- Front panel for two vacuum switches in a 19-inch rack. They show whether the die bonder's two pick-up tools hold a chip.
- Datum: middle of the lower edge of a space two rack units high (88.9 mm); x across, y up.
- Rack: M6 threads at x ±232.55, y 22.2 and 66.7. Other panels fill the units directly above and below.
- Switches: bodies 35.8 mm square, bezels 44 mm square. Their snap barbs grip 3 mm behind the bezel.
- The operator presses keys on the switches with about 10 N.
- Indoors, behind a door; 12 a year.

A flat plate is all this needs: 482.6 x 88.1 x 3 mm, laser cut from 5052 aluminium and powder coated on the front. The height leaves 0.4 mm free at each edge of the two-unit space, so panels above and below do not rub.

The thickness suits the switches' barbs, and it also keeps the panel firm under a finger. Between screws 465 mm apart, 10 N near the middle bends it by at most about 2 mm, with the cut-outs allowed for. A 2 mm sheet would give 3.4 times as much, and the switches would sit loose in it.

Two 36 mm square cut-outs, at x -35 and 23, take the switches with 0.1 mm of play on each side. That holds for bare metal only: powder lies 0.06 to 0.1 mm thick on each surface, so a coat all over would leave 0.04 mm of play at best and make the plate up to 3.2 mm thick, too much for the barbs. Before coating, mask the back, the cut-outs and, on the front, the 44 mm square that each bezel covers. Their bezels stand 14 mm apart. Four 6.6 mm holes match the rack's M6 threads.

The model, in OpenSCAD:

```openscad
// Gauge panel.

$fn = 96;
eps = 0.01;

CLEAR_6 = 6.6;  // clearance hole for an M6 screw

U = 44.45;
RACK_W = 482.6;
RACK_HOLES = 465.1;
RACK_PANEL_T = 3;
RACK_SCREW_Z = [U / 2, 1.5 * U];
PRESSURE_SWITCHES = [[-35, 46], [23, 46]];
PRESSURE_SWITCH_SIZE = [36, 36];

units = 2;

// Clearance holes for the rack screws.
module screw_holes() {
    for (x = [-RACK_HOLES / 2, RACK_HOLES / 2], y = RACK_SCREW_Z)
        translate([x, y, -eps])
            cylinder(d = CLEAR_6, h = RACK_PANEL_T + 2 * eps);
}

// A pattern of equal rectangles.
module windows(size, points) {
    for (p = points)
        translate([p[0] - size[0] / 2, p[1] - size[1] / 2, -eps])
            cube([size[0], size[1], RACK_PANEL_T + 2 * eps]);
}

// A 19-inch front panel.
module rack_front() {
    difference() {
        translate([-RACK_W / 2, 0.4, 0])
            cube([RACK_W, units * U - 0.8, RACK_PANEL_T]);
        screw_holes();
        windows(PRESSURE_SWITCH_SIZE, PRESSURE_SWITCHES);
    }
}

rack_front();
```
